- Closes the underside of a water bath's case and carries its feet.
- Datum: the centre of the case, seen from above, with x toward the control box at the case's end and y toward the back.
- The case measures 347 x 317 mm outside, with 11 mm corners. Its flanges turn 16 mm inward and have pilot holes for 3.5 mm tapping screws at x ±118, y ±151 mm.
- Four rubber feet, 27 mm across, sit at x ±143, y ±128 mm. Each is held by one 3.5 mm tapping screw driven up from below.
- Load: 17.6 kg of filled bath plus 3 kg of vessels, about 50 N a foot.
- Hoses and a pump lie above. If one leaks, the water must not collect near the wiring.
- The heater's mains leads also run above, so the panel must be earthed. An earth lead from the pan ends in a ring terminal for an M4 stud on the panel's upper face, at x 110, y 90 mm.
- Must come off for service.
- Yearly need: 3,000.

A flat sheet does this job, since the case's flanges already stiffen the edge. I use 1 mm steel DC01, laser cut and powder coated, with no folds.

At 341 x 311 mm it stays 3 mm inside the case all round, so no edge sticks out. The four holes for the case screws are 4.5 mm, for clearance. The four for the feet are 2.6 mm, so that the tapping screws cut their own thread and need no nuts inside.

An M4x10 earth stud is welded to the upper face before coating, and its thread and flange are masked. The case screws can't be trusted to earth the panel through the powder coat.

Six 5 mm holes, in two rows of three across the middle, let leaked water fall to the bench, where it is seen.

The weak spot is the corners. The feet stand about 30 mm in from the case's walls, so the sheet and flange bend there under 50 N. That has to be proved with a full bath.

The part in CadQuery (millimetres):

```python
"""Bottom panel, its underside on z = 0; the welded earth stud is left undrawn."""

import cadquery as cq

PANEL_T = 1
PILOT, CLEAR = 2.6, 4.5  # for the 3.5 tapping screws
FOOT_X = 143
FOOT_Y = 128
CASE_L = 347
CASE_W = 317
CASE_R = 11
PANEL_L, PANEL_W = CASE_L - 6, CASE_W - 6
PANEL_SCREWS = [(i * 118, j * (CASE_W / 2 - 7.5)) for i in (-1, 1) for j in (-1, 1)]
FEET = [(i * FOOT_X, j * FOOT_Y) for i in (-1, 1) for j in (-1, 1)]
WEEP_D, WEEPS = 5, [(i * 90, j * 60) for i in (-1, 0, 1) for j in (-1, 1)]  # a leak runs out below


def plate(length, width, radius, thickness, *holes):
    """A flat piece on z = 0; each of holes is a diameter and its places."""
    flat = (
        cq.Workplane("XY")
        .box(length, width, thickness, centered=(True, True, False))
        .edges("|Z")
        .fillet(radius)
    )
    for d, places in holes:
        flat = flat.cut(cq.Workplane("XY").pushPoints(places).circle(d / 2).extrude(thickness))
    return flat


result = plate(PANEL_L, PANEL_W, CASE_R - 3, PANEL_T, (CLEAR, PANEL_SCREWS), (PILOT, FEET), (WEEP_D, WEEPS))
```
